- Needed: a cover that holds the shaft seal over a slewing bearing and clamps a brake disc to the housing.
- Datum: the disc's upper face. The disc is 7.9 mm thick, with a 140.4 mm bore.
- Under the disc is the housing, with a 139.97 mm bearing seat. The bearing's inner ring comes to within 12 mm of the datum.
- A 100 mm shaft turns through the middle. Its seal is 100 × 120 × 12 mm and must run true to the bearing.
- The shaft's flange turns 18 mm above the datum.
- Eight M6 threads in the housing on a 154 mm circle; the disc has matching holes.
- Brake pads sweep the disc from 173 mm radius outward.
- Dusty workshop, grease inside, slow turning by hand. Yearly need: 60.

The seal should follow the bearing, so the cap centres itself in the bearing's own seat. A 139.9 mm spigot goes 10.9 mm down, through the disc and 3 mm into the housing. It stops about 1 mm short of the inner ring, which turns.

It is turned from S235 hollow bar, which saves cutting out the middle, and blackened, so no paint builds up on the fits. The seal's seat is 120 mm across and 12 mm deep, and the 108 mm bore below it leaves a ledge for the seal.

The plate part is 15 mm thick and leaves 3 mm to the turning flange. Screw heads would use up that gap, so the eight holes are countersunk. At 190 mm across, the rim covers the heads with 11 mm to spare and stays far inside the brake pads.

CAD program (build123d, mm):

```python
"""Slew cap."""

from build123d import *

T8 = 7.94
LEAD = 0.8  # chamfer of the spigot, the seal's seat and the rim
SLIP = 0.06  # the spigot's clearance in the bearing's seat, taken off the spigot's diameter
CUP_FIT = 0.035
CLEAR = {4: 4.5, 5: 5.5, 6: 6.6, 8: 9, 10: 11, 12: 13.5, 16: 18}
COLUMN_D = 168
B32018 = (90, 140, 32, 24)
SLEW_CAP_H = 15
SLEW_CAP_PCD = 154
SLEW_SEAL = (100, 120, 12)  # shaft, seat, width
SINK = 2.24  # ISO 10642 head, in diameters
CUT, UP = Mode.SUBTRACT, (Align.CENTER, Align.CENTER, Align.MIN)


def round_bar(d, z0, z1, mode=Mode.ADD):
    with Locations((0, 0, z0)):
        Cylinder(d / 2, z1 - z0, align=UP, mode=mode)


def lead_in(part, *rims, size=LEAD):
    """Chamfers the circular edges given as (diameter, height)."""
    chamfer([e for e in part.edges().filter_by(GeomType.CIRCLE) if any(abs(2 * e.radius - d) < 0.01 and abs(e.arc_center.Z - z) < 0.01 for d, z in rims)], size)


def around(count, start=0):
    return [Rot(0, 0, start + 360 * k / count) for k in range(count)]


def circle_of(pcd, count, start=0, z=0):
    return [turn * Pos(pcd / 2, 0, z) for turn in around(count, start)]


spigot, low = B32018[1] - CUP_FIT - SLIP, -T8 - 3
with BuildPart() as cap:
    round_bar(COLUMN_D + 22, 0, SLEW_CAP_H)
    round_bar(spigot, low, 0)
    Hole(SLEW_SEAL[0] / 2 + 4)
    round_bar(SLEW_SEAL[1], SLEW_CAP_H - SLEW_SEAL[2], SLEW_CAP_H, CUT)  # seal's seat
    lead_in(cap, (spigot, low), (SLEW_SEAL[1], SLEW_CAP_H), (COLUMN_D + 22, SLEW_CAP_H))
    with Locations(*circle_of(SLEW_CAP_PCD, 8, z=SLEW_CAP_H)):
        CounterSinkHole(CLEAR[6] / 2, 6 * SINK / 2, counter_sink_angle=90)

result = cap.part
```
